Design the guard round a latex balloon that swells and shrinks with ballast water at the end of a swimming robot; six are needed a year. It seats on a ring with a centring lip 73.8 mm across and 2 mm high, is held by M2 screws 80.6 mm apart, and has to give the balloon at least 215 mL above that seat. Water or air must pass freely in and out round the balloon, nothing may cut the latex, and the guard takes a 50 N knock from the side, 38.5 mm above the seat.

A closed shell would hold the balloon back, because whatever surrounds it has to flow in as it empties. I use a domed cage with eight slots, each 10 mm wide; four of them widen by 3 mm on one side.

It is 76 mm across and 71.5 mm high with a 2.2 mm wall, which leaves about 240 mL inside. The 33 mm round at the top gives the full balloon a shape it can fill without a sharp corner. The ribs join in a closed crown and in a flange 81 mm across and 4.5 mm thick, so a knock on one rib is shared with the others. The flange's recess fits over the ring's lip with 0.4 mm of play all round.

PETG gives a little under a knock instead of shattering. The cage is printed on its flange in 0.15 mm layers, with supports under the crown, and then sanded inside to protect the latex. Each flank has a shallow recess, 0.6 mm deep.

CAD program (FreeCAD, mm):

```python
"""Cage."""

import math
import FreeCAD as App
import Part
from FreeCAD import Vector

CAGE_R, CAGE_H, DOME_R, CAGE_WALL = 38, 71.5, 33, 2.2  # leaves about 240 mL inside
FLANGE_R, FLANGE_T, FLANGE_EDGE = 40.5, 4.5, 1
SLOTS, SLOT_W, CROWN_ANGLE = 8, 10, 30
NOTCH_W, NOTCH_FROM = 3, 31
PANEL_W, PANEL_FROM, PANEL_L, PANEL_DEPTH = 6, 27, 12, 0.6  # a recess in each flank
CAGE_SCREW_Y = 40.3
LUG_R = 3.2
LUG_BLEND = 8
LIP_R, LIP_H, LIP_PLAY = 36.9, 2, 0.4  # pilots the cage
M2_CLEAR = 2.4
LEAD_IN = 0.4
UP = Vector(0, 0, 1)


def sin(angle):
    return math.sin(math.radians(angle))


def cos(angle):
    return math.cos(math.radians(angle))


def turned(wire):
    """A solid of revolution about z, from a closed wire in the xz plane."""
    return Part.Face(wire).revolve(Vector(0, 0, 0), UP, 360)


def dome(inset, z0, bends=(90, 0)):
    """What lies inside the cage's outer face by inset, from z0 up; the arc has an edge at each of the bends."""
    radius = DOME_R - inset

    def on_arc(angle):
        return Vector(flat + radius * sin(angle), 0, shoulder + radius * cos(angle))

    arcs = [Part.Arc(on_arc(a), on_arc((a + b) / 2), on_arc(b)).toShape() for a, b in zip(bends, bends[1:])]
    sides = Part.makePolygon([
        on_arc(0),
        Vector(0, 0, CAGE_H - inset),
        Vector(0, 0, z0),
        Vector(CAGE_R - inset, 0, z0),
        on_arc(90),
    ])
    return turned(Part.Wire(arcs + sides.Edges))


def cage_flange():
    """A disc with a rounded rim, into which the two screws' lugs blend."""
    # centre of the blend that touches both the disc and the lug
    to_disc, to_lug = FLANGE_R + LUG_BLEND, LUG_R + LUG_BLEND
    y = (to_disc**2 - to_lug**2 + CAGE_SCREW_Y**2) / (2 * CAGE_SCREW_Y)
    centre = Vector(math.sqrt(to_disc**2 - y**2), y, 0)
    lug = Vector(0, CAGE_SCREW_Y, 0)
    a = centre * (FLANGE_R / to_disc)
    b = lug + (centre - lug) * (LUG_R / to_lug)
    inward = (a - centre) + (b - centre)
    m = centre + inward * (LUG_BLEND / inward.Length)

    edges = []
    for s in (1, -1):
        for points in (
            ((a.x, -a.y), (FLANGE_R, 0), (a.x, a.y)),
            ((a.x, a.y), (m.x, m.y), (b.x, b.y)),
            ((b.x, b.y), (0, CAGE_SCREW_Y + LUG_R), (-b.x, b.y)),
            ((-b.x, b.y), (-m.x, m.y), (-a.x, a.y)),
        ):
            edges.append(Part.Arc(*[Vector(s * px, s * py, 0) for px, py in points]).toShape())
    flange = Part.Face(Part.Wire(edges)).extrude(Vector(0, 0, FLANGE_T))
    rim = [e for e in flange.Edges if e.CenterOfMass.z > FLANGE_T - 0.001]
    flange = flange.makeFillet(FLANGE_EDGE, rim)
    for screw_y in (-CAGE_SCREW_Y, CAGE_SCREW_Y):
        flange = flange.cut(Part.makeCylinder(M2_CLEAR / 2, FLANGE_T, Vector(0, screw_y, 0)))
    return flange


shoulder, flat, seat = CAGE_H - DOME_R, CAGE_R - DOME_R, LIP_R + LIP_PLAY
slot_top = shoulder + DOME_R * cos(CROWN_ANGLE)

# turned by half a slot pitch, so that the seam falls in a slot
cage = dome(0, 0, (90, CROWN_ANGLE, 0)).rotated(Vector(0, 0, 0), UP, 180 / SLOTS)
cage = cage.fuse(cage_flange())
cage = cage.cut(dome(CAGE_WALL, 0))
lip_seat = [
    (0, 0),
    (seat + LEAD_IN, 0),
    (seat, LEAD_IN),
    (seat, LIP_H + LIP_PLAY),
    (seat - 2, LIP_H + LIP_PLAY + 2),
    (0, LIP_H + LIP_PLAY + 2),
    (0, 0),
]
cage = cage.cut(turned(Part.makePolygon([Vector(r, 0, z) for r, z in lip_seat])))

# the crown ends the slots square to the dome
crown = Part.makeCone(flat, flat + DOME_R * math.tan(math.radians(CROWN_ANGLE)), DOME_R, Vector(0, 0, shoulder))
for k in range(SLOTS):
    angle = (k + 0.5) * 360 / SLOTS
    way = math.copysign(1, sin(2 * angle))
    points = [(-way * SLOT_W / 2, FLANGE_T), (way * SLOT_W / 2, FLANGE_T)]
    if abs(cos(angle)) > cos(45):  # the two pairs beside the x axis widen toward the flanks, at +y and -y
        points += [
            (way * SLOT_W / 2, NOTCH_FROM - 1),
            (way * (SLOT_W / 2 + NOTCH_W), NOTCH_FROM),
            (way * (SLOT_W / 2 + NOTCH_W), slot_top - 14),
            (way * SLOT_W / 2, slot_top),
        ]
    points += [(way * SLOT_W / 2, CAGE_H), (-way * SLOT_W / 2, CAGE_H)]
    profile = Part.makePolygon([Vector(0, y, z) for y, z in points + points[:1]])
    slot = Part.Face(profile).extrude(Vector(CAGE_R + 1, 0, 0))
    slot = slot.rotated(Vector(0, 0, 0), UP, angle)
    cage = cage.cut(slot.cut(crown))

panels = Part.makeBox(PANEL_W, 2 * FLANGE_R, PANEL_L, Vector(-PANEL_W / 2, -FLANGE_R, PANEL_FROM))
panels = panels.cut(Part.makeCylinder(CAGE_R - PANEL_DEPTH, PANEL_L, Vector(0, 0, PANEL_FROM)))
cage = cage.cut(panels)

result = cage.removeSplitter()
Part.show(result)
```
